M3 screws with heads 5.6 mm across and 2.4 mm high hang in a track and queue toward a notch. They must not climb over each other on the way. Take the notch's centre and the level rails' top as datum. The rails run level for about 20 mm back. There a track begins that trembles by tenths of a millimetre; its top rises at 26° from a line 18.4 mm back. The fixed block around the notch is 3 mm high and has M3 threads 8 mm left and 11 mm back, and 8 mm right and 9 mm back. A nozzle 8 mm across comes down 18.8 mm left and 6.8 mm back to pick the screws. Provide for 300 a year.

The queue needs a low roof that does not shake. I fix it to the block only and let it reach back over the track without touching.

Lying on the block, it is 3 mm above the level rails. A 2.4 mm head passes under it, but a second head cannot ride on top. One 26° bend, 17.3 mm back from the notch, sets the rest parallel to the track at about 3.2 mm, which leaves room for the trembling. The roof ends 90 mm back.

At the left front a corner is cut away, from 12.5 mm left outward and as far as 12.5 mm back. The nozzle comes down there with 1.7 mm to spare behind it and 2.3 mm on its right.

The part is laser-cut from 1.21 mm 304 and folded. Two 3.4 mm holes take the screws.

The part in build123d (millimetres):

```python
"""Track cover. One roof over the foot of the track, the kink and the level rails. It stands on the fixed block, clear of the trembling track.

X points right and Y back from the notch's centre; the level rails' top lies at Z = 248.8.
"""

from math import radians, tan
from build123d import *

THIN = 1.21
CLEAR = {3: 3.4, 4: 4.5, 5: 5.5, 6: 6.6, 8: 9.0, 10: 11.0}
COUNTERBORE = {3: 6.5, 4: 8.2, 5: 9.5, 6: 11.0, 8: 14.0}
TRACK_SLOPE = 26
BLOCK_Z = (219, 248.8)
ROOF_Z = BLOCK_Z[1] + 3
ROOF_KINK = 17.3
ROOF_END = 90
X, Y, Z = Vector(1, 0, 0), Vector(0, 1, 0), Vector(0, 0, 1)
WAY = {"x": X, "y": Y, "z": Z, "+x": X, "+y": Y, "+z": Z, "-x": -X, "-y": -Y, "-z": -Z}
CUT = Mode.SUBTRACT


def plane_at(axis, at):
    return {"x": Plane.YZ.offset(at), "y": Plane.XZ.offset(-at), "z": Plane.XY.offset(at)}[axis]


def frame(origin, x_way, z_way):
    return Plane(origin, x_way, z_way).location


HERE = Location()


class Screws:
    """A pattern of like screws. The heads bear at `at` and look toward `side`; the thread begins `grip` under them."""

    def __init__(self, kind, d, length, side, at, points, grip):
        self.kind, self.d, self.length, self.grip = kind, d, length, grip
        face = plane_at(side[1], at)
        self.places = [frame(face.from_local_coords(p), face.x_dir, WAY[side]) for p in points]

    def only(self, places):
        others = Screws(self.kind, self.d, self.length, "+z", 0, [], self.grip)
        others.places = places
        return others

    def at(self, *frames):
        return self.only([f * p for f in frames for p in self.places])


TRACK_COVER_SCREWS = Screws("Button", 3, 6, "+z", ROOF_Z + THIN, [(-8, 11), (8, 9)], THIN)


def outline(points):
    """A closed sketch through (u, v), or (u, v, corner radius)."""
    with BuildSketch(mode=Mode.PRIVATE) as sketch:
        Polygon(*[p[:2] for p in points], align=None)
        for u, v, r in (p for p in points if len(p) > 2 and p[2]):
            fillet(sketch.vertices().sort_by_distance((u, v, 0))[0], r)
    return sketch.sketch


def corners(us, vs, r=0):
    return [(us[0], vs[0], r), (us[1], vs[0], r), (us[1], vs[1], r), (us[0], vs[1], r)]


def push(sketch, axis, span, mode=Mode.ADD, at=HERE):
    """Extrudes a sketch along x, y or z over a span; u and v are the other two axes."""
    way = Plane(at).from_local_coords(WAY[axis]) - at.position
    extrude(sketch.moved(at * plane_at(axis, min(span)).location), abs(span[1] - span[0]), dir=way, mode=mode)


def prism(points, axis, span, mode=Mode.ADD, at=HERE):
    push(outline(points), axis, span, mode, at)


def block(xs, ys, zs, mode=Mode.ADD, r=0, at=HERE):
    prism(corners(xs, ys, r), "z", zs, mode, at)


def strip(path, t, r=None):
    """The section of sheet that lies to the left of a path, bent at each corner with the inner radius r."""
    points = [Vector(*p) for p in path]
    ways = [(b - a).normalized() for a, b in zip(points, points[1:])]
    near, far = [], []
    for p, a, b in zip(points, ways[:1] + ways, ways + ways[-1:]):
        q, turn = p + Z.cross(a + b) * (t / (1 + a.dot(b))), a.cross(b).Z
        radii = (0, 0) if abs(turn) < 1e-6 else ((r or t), (r or t) + t)[::-1 if turn > 0 else 1]
        near.append((p.X, p.Y, radii[0]))
        far.append((q.X, q.Y, radii[1]))
    return near + far[::-1]


def bores(places, d, start, end):
    with Locations(*[p * Pos(0, 0, -start) for p in places]):
        Cylinder(d / 2, end - start, align=(Align.CENTER, Align.CENTER, Align.MAX), mode=CUT)


def clearance(*patterns, sunk=0):
    """Clearance holes, with counterbores for sunk heads."""
    for s in patterns:
        bores(s.places, CLEAR[s.d], 0, s.grip)
        if sunk:
            bores(s.places, COUNTERBORE[s.d], -sunk, 0)


with BuildPart() as cover:
    wing, high = -26, ROOF_Z + (ROOF_END - ROOF_KINK) * tan(radians(TRACK_SLOPE))
    prism(strip([(-3, ROOF_Z), (ROOF_KINK, ROOF_Z), (ROOF_END, high)], THIN), "x", (wing, 12.5))
    block((wing - 3, -12.5), (-6, 12.5), (ROOF_Z, ROOF_Z + THIN), CUT, r=2)  # the nozzle picks here
    clearance(TRACK_COVER_SCREWS)

result = cover.part
```
